When a regulator's cover is screwed down, something must clamp the rim of its 0.12 mm metal diaphragm without dragging it round. From the diaphragm's top face: the rim lies on a land of 38 mm inside diameter, in a recess 41 mm across whose edge stands 1.4 mm higher; the cover's flat ceiling, turning as it tightens, comes to rest at 3.5 mm. Inside, a 30 mm plate, 3 mm thick, must be free to rise until it meets that ceiling, and between 20 and 38 mm diameter the diaphragm has a wave 0.5 mm high that needs backing against up to 11 bar. The clamp has to outdo 1.4 kN of gas force, on the dry side, in 1,000 regulators a year.

A separate ring solves the dragging: it stays still on the foil while the cover slides on its greased top. It is outside the gas, so easily turned 303 will do.

It is 3.5 mm tall, which fills the space to the cover and leaves the plate its 0.5 mm of rise. The outside is 40.8 mm, so the recess centres it. The 30.3 mm bore clears the plate by 0.15 mm all round and leaves little foil unbacked between them.

Only a narrow bead presses on the rim, from 38 to 39.2 mm diameter; outside it the underside is cut back by 0.3 mm. The bead has 73 mm², so the clamp's pressure is concentrated: 1.4 kN gives 19 MPa while there is no gas. Gas at 11 bar can take nearly all of that off again, so the cover must be tightened well beyond 1.4 kN for the bead to seal. Inward from the bead the underside curves up with a 9 mm radius, to 0.87 mm at the bore, so the wave has room to flex and something to lean on.

The part in FreeCAD (millimetres):

```python
"""Slip ring. Clamps the diaphragm's rim and stands still, while the bonnet turns on its greased top."""

import FreeCAD as App
import Part
from FreeCAD import Vector
from math import sqrt

EDGE = 0.3
CHAMBER_D = 38
OVERTRAVEL = 0.5
MEMBRANE_D = 40.8
BACKING_R = 9
PLATE_D = 30
PLATE_H = 3
SLIP_BORE, SLIP_H, BEAD_D, BEAD_H = PLATE_D + 0.3, PLATE_H + OVERTRAVEL, 39.2, 0.3  # the bead seals the diaphragm's rim


def sag(radius, d):
    """Height of a spherical cap of this diameter."""
    return radius - sqrt(radius ** 2 - d ** 2 / 4)


def backing_point(d):
    """The point of the backing curve at this diameter."""
    return Vector(d / 2, 0, sag(BACKING_R, CHAMBER_D - d))


start, end = backing_point(CHAMBER_D), backing_point(SLIP_BORE)
backing = Part.Arc(start, backing_point((CHAMBER_D + SLIP_BORE) / 2), end).toShape()
outline = Part.makePolygon([
    end,
    Vector(SLIP_BORE / 2, 0, SLIP_H - EDGE),
    Vector(SLIP_BORE / 2 + EDGE, 0, SLIP_H),
    Vector(MEMBRANE_D / 2 - EDGE, 0, SLIP_H),
    Vector(MEMBRANE_D / 2, 0, SLIP_H - EDGE),
    Vector(MEMBRANE_D / 2, 0, BEAD_H),
    Vector(BEAD_D / 2, 0, BEAD_H),
    Vector(BEAD_D / 2, 0, 0),
    start,
])
profile = Part.Face(Part.Wire([backing] + outline.Edges))
ring = profile.revolve(Vector(0, 0, 0), Vector(0, 0, 1), 360)

result = ring
Part.show(result)
```
